In a hollow robot joint, the wires run through the middle, and a sensor at the rear must see how far the output at the front has turned. We need the part that does both jobs. Measure from the floor of the recess in the output flange, z = 0, positive to the rear.

- Output flange: bore Ø20.05 from z = 0 to 2.5. The recess in front is 3 deep and Ø56 at its floor.
- Motor shaft: bore Ø24 from 4 to 93.5, turning at 3,030 rpm around the part. They must not touch.
- Rear ball bearing: bore Ø20, from 95 to 99. For service, the part must slide out of it forwards.
- Magnetic sensor ring: bore Ø20, from 99 to 103.5, held by an M2 set screw at 102.1.

The largest plug needs a free way of 16 mm. No drive torque passes here, only bearing drag. We build 7,500 a year.

The part turns with the output, carries the sensor ring and keeps the wires off the fast shaft. Almost no load acts on it, so the wall can be thin. An outside of Ø19.98 and a bore of Ø18 leave a wall of 1 mm. The plug passes with 2 mm to spare, and the motor shaft stays 2 mm away all round.

Aluminium 6061 does not disturb the magnetic ring. Everything is round about one axis, so the tube is turned.

A collar of Ø21.6 × 1.2 stops against the recess floor and sets the sensor's height. It stays within the 3 mm recess. The tube is bonded into the flange, with about 0.04 mm a side for the adhesive. The same outside diameter runs on to the rear end, so the bearing and ring slide on with 0.02 mm of play. On a plain outside, the part can jam when it is drawn out for service: the ring's set screw leaves its mark at 102.1, and a burr higher than the whole play, 0.024 mm, does not pass the bearing. So the screw bears in a turned groove 0.2 mm deep from z = 101 to 103, which keeps the burr below the surface and leaves 0.8 mm of wall. Both mouths of the bore are chamfered, 0.5 mm in front and 0.4 mm behind, to spare the wires.

CAD program (CadQuery, mm):

```python
"""Large cable tube. z runs to the rear; the floor of the flange's recess, z = 0 in the brief, is at z = -67 here."""

import cadquery as cq

out = 68
dish = (31, 3)
gear_back = -28
stack = 13
tube_r, tube_bore = 10, 9
bearing, seal = (30, 42, 7), (30, 40, 4)
PILOT = 2
LEAD = 0.5  # lead-in chamfers
RETAINED = 0.012
SCREW_GROOVE, GROOVE_DEPTH = (2.5, 0.5), 0.2  # under the sensor ring's set screw: start and end, measured from the rear end

# heights through the module
web = gear_back + seal[2] + 1
rotor_z = web + bearing[2] + 2
stack_z = rotor_z + 2
rear_z = stack_z + stack + 3
rear_top = rear_z + bearing[2]
deck = rear_top + 1.5
tube_end = deck + 24

seat = dish[1] - out - PILOT
start, end = (tube_end - ahead for ahead in SCREW_GROOVE)
cable_tube_profile = [
    (tube_bore, seat - 1.2), (tube_r + 0.8, seat - 1.2), (tube_r + 0.8, seat), (tube_r - RETAINED, seat),
    (tube_r - RETAINED, start), (tube_r - RETAINED - GROOVE_DEPTH, start),  # keeps the screw's burr clear of the bearing
    (tube_r - RETAINED - GROOVE_DEPTH, end), (tube_r - RETAINED, end),
    (tube_r - RETAINED, tube_end), (tube_bore, tube_end),
]

inner, outer = cq.selectors.RadiusNthSelector(0), cq.selectors.RadiusNthSelector(-1)

tube = (
    cq.Workplane("XZ")
    .polyline(cable_tube_profile).close()
    .revolve(360, (0, 0, 0), (0, 1, 0))
    .faces("<Z").edges(inner).chamfer(LEAD)
    .faces(">Z").edges(outer).chamfer(0.3)
    .faces(">Z").edges(inner).chamfer(0.4)
)

result = tube
```
